At each end of its stroke a pneumatic piston has to land softly on a flat metal ring, 24 mm inside and about 39.5 mm outside. We need the piece that it lands on, one for each piston face.

It sits in a round recess in the face, 30 mm across and 2 mm deep. Through its middle passes a boss with a foot 17 mm in diameter and 1.7 mm high, measured from the recess floor; above the foot the boss steps out to 20 mm. When the piston rests, its face must stay 1.5 mm from the metal ring.

Each landing brings about 0.2 J, and 12 bar then leans on it with 1,508 N. When the air reverses, it must reach the whole piston face at once. Oil mist and grease are present. Quantity: 6,000 a year.

Polyurethane of 95 Shore A takes knocks and grease, and 6,000 a year pays for a small mould. The flat back is the parting face, and the gate sits at the rim.

The base is a ring 2 mm thick. It is 30.3 mm outside and 16.7 mm inside, slightly tight in the recess and on the foot. The boss's step stands only 1.7 mm above the floor, so it squeezes the ring's inner edge by 0.3 mm, or 15%, and holds it down without glue.

Eight curved pads stand 1.5 mm proud. An unbroken ring would seal against the metal and shut air off from part of the piston. The gaps between the pads, 1.2 mm at the narrowest, let it through. Together the pads cover about 198 mm², so full thrust presses them with 1,508 / 198 = 7.6 MPa. How far they squash and how long they last has to be tested.

The model, in CadQuery:

```python
"""Buffer. A ring of 95 Shore A, held in its recess by the boss's step, with arc-shaped pads that let air reach the whole piston face."""

import math

import cadquery as cq

SOFT_FIT = 0.3  # oversize of polyurethane rings in their seats
BUFFER_D, BUFFER_T, BUFFER_PROUD = 30, 2, 1.5
BUFFER_PADS, BUFFER_PAD_R, BUFFER_PAD_W, BUFFER_PAD_ARC = 8, 13.6, 2.8, 28
BOSS_FOOT_D = 17
BUFFER_HOLE = BOSS_FOOT_D - SOFT_FIT

r_out = BUFFER_PAD_R + BUFFER_PAD_W / 2
r_in = BUFFER_PAD_R - BUFFER_PAD_W / 2
c = math.cos(math.radians(BUFFER_PAD_ARC / 2))
s = math.sin(math.radians(BUFFER_PAD_ARC / 2))

pad = (
    cq.Workplane("XY")
    .workplane(offset=BUFFER_T)
    .moveTo(r_out * c, -r_out * s)
    .threePointArc((r_out, 0), (r_out * c, r_out * s))
    .tangentArcPoint((r_in * c, r_in * s), relative=False)
    .threePointArc((r_in, 0), (r_in * c, -r_in * s))
    .tangentArcPoint((r_out * c, -r_out * s), relative=False)
    .close()
    .extrude(BUFFER_PROUD)
)

buffer = (
    cq.Workplane("XY")
    .circle((BUFFER_D + SOFT_FIT) / 2)
    .circle(BUFFER_HOLE / 2)
    .extrude(BUFFER_T)
)
for i in range(BUFFER_PADS):
    buffer = buffer.union(pad.rotate((0, 0, 0), (0, 0, 1), i * 360 / BUFFER_PADS))

result = buffer
```
